- Dresses a robot's left foot as a child's trainer; carries no load except knocks. Datum: floor below the ankle; X to the right (inner side), Y forward, Z up.
- Stands on a rubber sole whose top is at z = 19: y = -121 to 95, 74 mm wide at the heel and 84 at the ball.
- Ankle axis at z = 73, with a 14 mm pin head that must stay reachable.
- The lower leg, up to 36 mm thick, leans from 88 degrees back to 22 forward. On its inner side a clamp ear, 50 to 62 mm up the leg from the ankle, reaches x = 29.
- A 12 mm push rod at x = 20 starts at y = -37, z = 31 and leans with the leg. A key must reach its screw from the inner side.
- Goes on from above, over the finished foot, before the leg and the push rod. The rod's screw, with a 10.5 mm head, then goes in from the inner side, and the ankle pin from the outer side.
- Black; 10 a year.

Ten left shoes a year, with curves everywhere, suit printing in PA12 powder and black paint. No tool is needed, and the tough nylon takes knocks.

The body is a 2 mm shell, lofted over thirteen arches from heel to toe and glued to the sole. Raised details make it a trainer: a heel counter 0.8 mm proud, a pull tab, a tongue and three laces.

The leg's swing sets the openings. The collar is open 56 mm wide from z = 41 up, so the leg can lie nearly flat behind. The leg's clamp ear reaches 1 mm past the opening's edge, but even then passes about 14 mm above the collar. The tongue starts at y = 40, just clear of the leg at 22 degrees forward.

The push rod leaves through a 16 mm slot in the heel on the inner side. It starts at z = 25, because the rod is almost level when the leg leans right back.

A 16 mm bore at the ankle dips the collar's edge by about 3 mm and so passes the ankle pin. A 12 mm hole on the inner side lets in the rod's screw, head and all, and its key.

The model, in build123d:

```python
"""Left shoe."""

import math
from build123d import *

CRANK = 56
ANKLE_H = 73  # ankle over the sole's tread
FOOT_ROD_Z = -20
TARSUS_ANGLE = 48
ANKLE_HEAD = (14, 1.5)
SOLE_T = 19
SHOE = [(-117, 9, 33), (-113, 18, 37), (-104, 27, 39), (-86, 33.5, 40), (-60, 34.5, 42), (-34, 35.5, 48), (-8, 36.5, 58),
        (16, 38, 64), (36, 38.5, 60), (54, 36, 45), (70, 29.5, 31), (82, 21, 23), (90, 9, 15)]  # along, half width, height
SHOE_OPENING, SHOE_OPENING_W, TONGUE = (-108, 39), 56, (40, 92, 34)  # tongue: place, height, width
HEEL_COUNTER, PULL_TAB, OVERLAY = (-40, 20), (14, 21, 31), 0.8  # counter: front end and height; tab: width, foot and top
ACROSS = Plane.XZ  # extrudes along -Y; its x and y are the piece's X and Z
ALONG = Plane.YZ  # extrudes along X; its x and y are the piece's Y and Z
HEEL_PIN = (CRANK * math.sin(math.radians(TARSUS_ANGLE)), -CRANK * math.cos(math.radians(TARSUS_ANGLE)))  # on the foot


def discs(d, *spots):
    with BuildSketch() as sketch:
        with Locations(*(spots or [(0, 0)])):
            Circle(d / 2)
    return sketch.sketch


def patch(x0, x1, y0, y1, radius=0):
    with BuildSketch() as sketch:
        with Locations(((x0 + x1) / 2, (y0 + y1) / 2)):
            RectangleRounded(abs(x1 - x0), abs(y1 - y0), radius) if radius else Rectangle(abs(x1 - x0), abs(y1 - y0))
    return sketch.sketch


def outline(corners, radius=0):
    """A polygon, anticlockwise, with its corners rounded."""
    with BuildSketch() as sketch:
        Polygon(*corners, align=None)
        if radius:
            fillet(sketch.vertices(), radius)
    return sketch.sketch


def pad(sketch, z0, z1, on=Plane.XY, mode=Mode.ADD):
    extrude(on.offset(z0).location * sketch, amount=z1 - z0, dir=on.z_dir, mode=mode)


def pocket(sketch, z0, z1, on=Plane.XY):
    pad(sketch, z0, z1, on, Mode.SUBTRACT)


def drill(spots, d, z0, z1, on=Plane.XY):
    pocket(discs(d, *spots), z0, z1, on)


def shoe_body(inset):
    """The last that the upper is shaped on: full arches, lofted from heel to toe."""
    arches = []
    for k, (y, half, high) in enumerate(SHOE):
        y += inset * ((k < 2) - (k > len(SHOE) - 3)) * (1 if k in (0, len(SHOE) - 1) else 0.7)
        half, high = half - inset, high - inset * 1.2
        turns = [math.pi * i / 10 for i in range(11)]
        points = [Vector(math.copysign(half * abs(math.cos(t)) ** 0.65, math.cos(t)) * (i != 5), y, SOLE_T + high * abs(math.sin(t)) ** 0.75 * (0 < i < 10)) for i, t in enumerate(turns)]
        arches.append(Wire([Edge.make_spline(points, [Vector(0, 0, 1), Vector(0, 0, -1)]), Edge.make_line(points[-1], points[0])]))
    return Solid.make_loft(arches)


def make_right_shoe():
    """Right as worn: the foot rod leaves through the heel on the inner side, at -X."""
    outside, room, (place, high, wide), half = shoe_body(0), Pos(0, 0, -0.3) * shoe_body(2), TONGUE, SHOE_OPENING_W / 2
    heel_pin, heel, (end, counter) = (HEEL_PIN[1], ANKLE_H - HEEL_PIN[0]), SHOE[0][0], HEEL_COUNTER
    with BuildPart() as shoe:
        add(shoe_body(-OVERLAY))
        pad(outline([(heel - 5, SOLE_T), (end, SOLE_T), (end - 2 * counter, SOLE_T + counter), (heel - 5, SOLE_T + counter)]), -60, 60, ALONG, Mode.INTERSECT)
        add(outside)
        pad(patch(-PULL_TAB[0] / 2, PULL_TAB[0] / 2, SOLE_T + PULL_TAB[1], SOLE_T + PULL_TAB[2], 2), -heel - 1.5, -heel + 3, ACROSS)
        pad(patch(-wide / 2, wide / 2, SOLE_T + 40, SOLE_T + high, 12), -place, -place - 5, ACROSS)
        for k in range(3):  # laces
            y = place + 9 + 9 * k
            pad(discs(5, (y, SOLE_T + 48.5 - 8.2 * k)), -13, 13, ALONG)
        add(room, mode=Mode.SUBTRACT)
        pocket(patch(-half, half, *SHOE_OPENING, half - 4), SOLE_T + 22, 2 * high)
        pocket(patch(FOOT_ROD_Z - 8, FOOT_ROD_Z + 8, SOLE_T + 6, high, 5), -SHOE_OPENING[0] - 24, 140, ACROSS)
        drill([(0, ANKLE_H)], ANKLE_HEAD[0] + 2, -60, 60, ALONG)  # the collar dips at the ankle, and passes its pin
        drill([heel_pin], 12, -half + 4, -60, ALONG)  # for the heel screw and its key
    return shoe.part


result = mirror(make_right_shoe(), about=Plane.YZ)
```
